Opposite its pitch motor, a drone's camera needs a free-running pivot. Design the hub that is fixed to the camera and holds the bearing.

Measure from the camera's side wall. The wall is 2 mm thick, with an 8 mm reamed hole on the axis, and can be tapped. Three 4.5 mm holes, the driver's way to the pitch motor's screws, lie 8 mm from the axis: one at the top, the others 120° to each side. The yoke's cheek is 10 mm away. From it a fixed 6 mm axle reaches in to 4 mm from the wall and runs in a 6 × 13 × 5 mm ball bearing.

An M2 screw also stands out of the cheek, at 10.4 mm from the axis, and ends 6 mm from the wall. With the camera level it is 20° ahead of the top. Use it to stop the camera a few degrees beyond 90° up and 130° down.

Axle and stop screw go in last, from outside. Before that the camera, with hub and motor on, is put between the yoke's cheeks, and a 1 mm high pilot on the motor then slides into the far cheek: leave over 1 mm beside the hub for this.

The camera weighs 0.4 kg, and landings double that. The motor pushes against the stop with 0.05 N·m. One per craft, 200 a year.

The bearing has to sit true to the camera's pivot hole, so the hub is turned: 6061-T6, 27 mm across and 8.8 mm long, which leaves 1.2 mm to the cheek, enough to bring the motor's pilot in. A 7.96 mm spigot centres it in the wall's hole.

The bearing presses into a 12.99 mm seat, 5 mm deep, at the outer end. Behind it an 11.5 mm recess keeps the inner ring clear, and the floor stays closed.

The travel is 220°, so the stop is a curved slot at 10.4 mm radius, reaching 113° to each side of the top. It is 2.5 mm wide for the M2 screw and 3.2 mm deep, 0.4 mm more than the screw reaches. The camera stops at about 94° up and 134° down, where the push is only 5 N.

Three M2 screws on the same radius, midway between the wall's driver holes, hold the hub. Their heads sink 5.8 mm, below the slot's floor, so the stop screw passes over them.

The part in build123d (millimetres):

```python
"""Idler hub."""

import math
from collections import namedtuple
from build123d import *

def sin(degrees):
    return math.sin(math.radians(degrees))


def cos(degrees):
    return math.cos(math.radians(degrees))


def polar(radius, degrees):
    return radius * cos(degrees), radius * sin(degrees)


def circle_of(radius, count, first=0):
    return [polar(radius, first + k * 360 / count) for k in range(count)]


DOWN = (0, 0, -1)
PITCH = {2: 0.4, 2.5: 0.45, 3: 0.5, 4: 0.7, 5: 0.8}  # ISO 261 coarse
CLEAR = {2: 2.4, 2.5: 2.9, 3: 3.4, 4: 4.5}  # ISO 273 medium
LEAD_IN = 0.4
BEARING_LAND_D = 11.5
BEARING_OD = 13
BEARING_W = 5
Servo = namedtuple("Servo", "d high screw case_screws bell_screws thread bore pilot")
SMALL_SERVO = Servo(27, 10, 2, circle_of(8, 3), circle_of(8, 3, 90), 2.5, 5, 1)  # pitch; a pilot on each face keeps it in line with the idler
WAY_D = 8
IDLER_LENGTH, IDLER_R = 8.8, 10.4
IDLER_SCREWS = circle_of(IDLER_R, 3, 30)
PITCH_UP = 90
PITCH_DOWN = 130
PITCH_SLOT, PITCH_SLOT_W, PITCH_SLOT_DEEP = (PITCH_UP + PITCH_DOWN) // 2 + 3, 2.5, 3.2  # to each side of the idler hub's top, for a screw in the yoke
Bore = namedtuple("Bore", "kind at into d depth through lead")


def drilled(at, into, d, depth, through=True, lead=0):
    return Bore("drill", at, into, d, depth, through, lead)


def sunk(at, into, d, depth, lead=0):
    return Bore("sink", at, into, d, depth, False, lead)


def core_of(hole):
    """Diameter and depth of the drilled hole under a thread."""
    return hole.d - PITCH[hole.d], hole.depth + (0 if hole.through else 3 * PITCH[hole.d])


HEAD_SINK = {2: (4.3, 2), 2.5: (5.2, 1.8)}  # counterbores, across and deep
IDLER_SINK = IDLER_LENGTH - 3
IDLER_HOLES = [
    *[sunk((x, y, IDLER_LENGTH), DOWN, HEAD_SINK[2][0] - 0.2, IDLER_SINK) for x, y in IDLER_SCREWS],
    *[drilled((x, y, IDLER_LENGTH), DOWN, CLEAR[2], IDLER_LENGTH) for x, y in IDLER_SCREWS]]
STANDING = (Align.CENTER, Align.CENTER, Align.MIN)


def belt(wheels):
    """A face bounded like a belt that runs anticlockwise round wheels (x, y, radius); a negative radius is a hollow, none a corner."""
    wheels = [(Vector(w[0], w[1]), w[2] if len(w) > 2 else 0) for w in wheels]
    runs = []
    for (a, ra), (b, rb) in zip(wheels, wheels[1:] + wheels[:1]):
        way = (b - a).normalized().rotate(Axis.Z, -math.degrees(math.asin((rb - ra) / (b - a).length)))
        out = Vector(way.Y, -way.X)
        runs.append((a + out * ra, b + out * rb, way))
    edges = []
    for (start, end, way), following in zip(runs, runs[1:] + runs[:1]):
        edges.append(Edge.make_line(start, end))
        if (following[0] - end).length > 1e-6:
            edges.append(Edge.make_tangent_arc(end, way, following[0]))
    return Face(Wire(edges))


def outline(points):
    """A face through corners (x, y, radius), anticlockwise."""
    wheels = []
    for before, here, after in zip(points[-1:] + points, points, points[1:] + points[:1]):
        radius, corner = here[2] if len(here) > 2 else 0, Vector(*here[:2])
        a, b = (Vector(*before[:2]) - corner).normalized(), (Vector(*after[:2]) - corner).normalized()
        centre = corner + (a + b).normalized() * (radius / sin(a.get_angle(b) / 2)) if radius else corner
        wheels.append((centre.X, centre.Y, math.copysign(radius, b.cross(a).Z)))
    return belt(wheels)


def facing(at, way):
    return Plane(origin=at, z_dir=way).location


def cut_holes(holes):
    patterns = {}
    for hole in holes:
        patterns.setdefault(hole._replace(at=None, into=None), []).append(facing(hole.at, hole.into))
    for hole, places in patterns.items():
        with Locations(*places):
            Cylinder(hole.d / 2, hole.depth, align=STANDING, mode=Mode.SUBTRACT)
            if hole.kind == "tap" and not hole.through:
                Cylinder(core_of(hole)[0] / 2, core_of(hole)[1], align=STANDING, mode=Mode.SUBTRACT)
            if hole.kind == "ream" and not hole.through:
                Cylinder(round(hole.d - 0.2, 1) / 2, hole.depth + 0.7, align=STANDING, mode=Mode.SUBTRACT)
            if hole.lead:
                Cone(hole.d / 2 + hole.lead, hole.d / 2 - hole.lead, 2 * hole.lead, align=STANDING, mode=Mode.SUBTRACT)


def turned(profile):
    """A profile of (radius, z, corner radius), anticlockwise, revolved about z."""
    revolve(Plane.XZ * outline(profile), Axis.Z)


BEARING_GRIP = 0.01
IDLER_OUTSIDE = [(WAY_D / 2 - 0.02 - 0.3, -1.5), (WAY_D / 2 - 0.02, -1.2), (WAY_D / 2 - 0.02, 0), (SMALL_SERVO.d / 2, 0), (SMALL_SERVO.d / 2, IDLER_LENGTH - LEAD_IN), (SMALL_SERVO.d / 2 - LEAD_IN, IDLER_LENGTH)]
SEAT_R = (BEARING_OD - BEARING_GRIP) / 2
IDLER_INSIDE = [(SEAT_R + LEAD_IN, IDLER_LENGTH), (SEAT_R, IDLER_LENGTH - LEAD_IN), (SEAT_R, IDLER_LENGTH - BEARING_W), (BEARING_LAND_D / 2, IDLER_LENGTH - BEARING_W), (BEARING_LAND_D / 2, 2), (0, 2)]

with BuildPart() as hub:
    turned([(0, IDLER_OUTSIDE[0][1]), *IDLER_OUTSIDE, *IDLER_INSIDE])
    with BuildSketch(Plane.XY.offset(IDLER_LENGTH)):
        SlotArc(Edge.make_three_point_arc(*[polar(IDLER_R, 90 + side * PITCH_SLOT) for side in (-1, 0, 1)]), PITCH_SLOT_W)
    extrude(amount=-PITCH_SLOT_DEEP, mode=Mode.SUBTRACT)
    cut_holes(IDLER_HOLES)

result = hub.part
```
